This is the lower sheet of a flat air bag that straightens a thumb or little finger. The upper sheet will copy your outline. Between the two goes a rim of TPU strip, 2.5 mm wide and 1 mm high.

From the knuckle, forward positive, the bag must reach the fingertip at 78 mm. It lies on a band 26 mm wide, which starts at -24 mm. The air port sits on the upper sheet behind that band, at -30 mm and 5.5 mm to one side of the centreline, with a 5 mm hole. Sensor wires leave on the centreline, below the bag.

The bag works at 1.5 bar, is proved at 3 bar, and should give at least 0.1 N·m on a bent joint. Ties hold it down, but it may swell. Plan for 100 a year.

The width settles the torque. At 25 mm, less the rims, the hollow is 20 mm wide and 1 mm high. Its 42 mm of cloth swells to a tube of 6.7 mm radius, which gives π × 0.15 × 6.7³ = 142 N·mm on a bent joint.

The sheet is TPU-coated nylon, 0.4 mm thick, which holds air and welds to the rim. It is cut on the laser in one piece, 115 mm long, with no holes.

A 13 mm tail behind the band carries the port. It is flush with one long edge and 14 mm wide at its end. A stepped tail would leave a corner of the weld jutting into the air, where peel is worst. So the other edge runs in a straight slant from full width at -22.5 mm, and the whole outline is convex. Corners are rounded to 1 mm.

The part in CadQuery (millimetres):

```python
"""Short opener base."""

import cadquery as cq

PITCH = 17  # from ridge to ridge of the pleated bag that lies on this one
TIP_TAB = 10  # from the pleated bag's last trough to the tip
SHEET = 0.4  # nylon cloth, coated with TPU on both faces
BACKING_T = 1
OPENER_W = 25
CORNER_R = 1
TAIL_L = 13
TAIL_W = 14
SEAM_W = 3
ROOT = 24
RIDGES = 4


def opener_outline():
    """The opening bag with its tail."""
    root, front, half = -ROOT, RIDGES * PITCH + TIP_TAB, OPENER_W / 2
    return (
        cq.Workplane("XY", origin=(0, 0, BACKING_T))
        .polyline([
            (root - TAIL_L, half),
            (root - TAIL_L, half - TAIL_W),
            (root + SEAM_W / 2, -half),
            (front, -half),
            (front, half),
        ])
        .close()
    )


def opener_base():
    return opener_outline().extrude(SHEET).edges("|Z").fillet(CORNER_R)


result = opener_base()
```
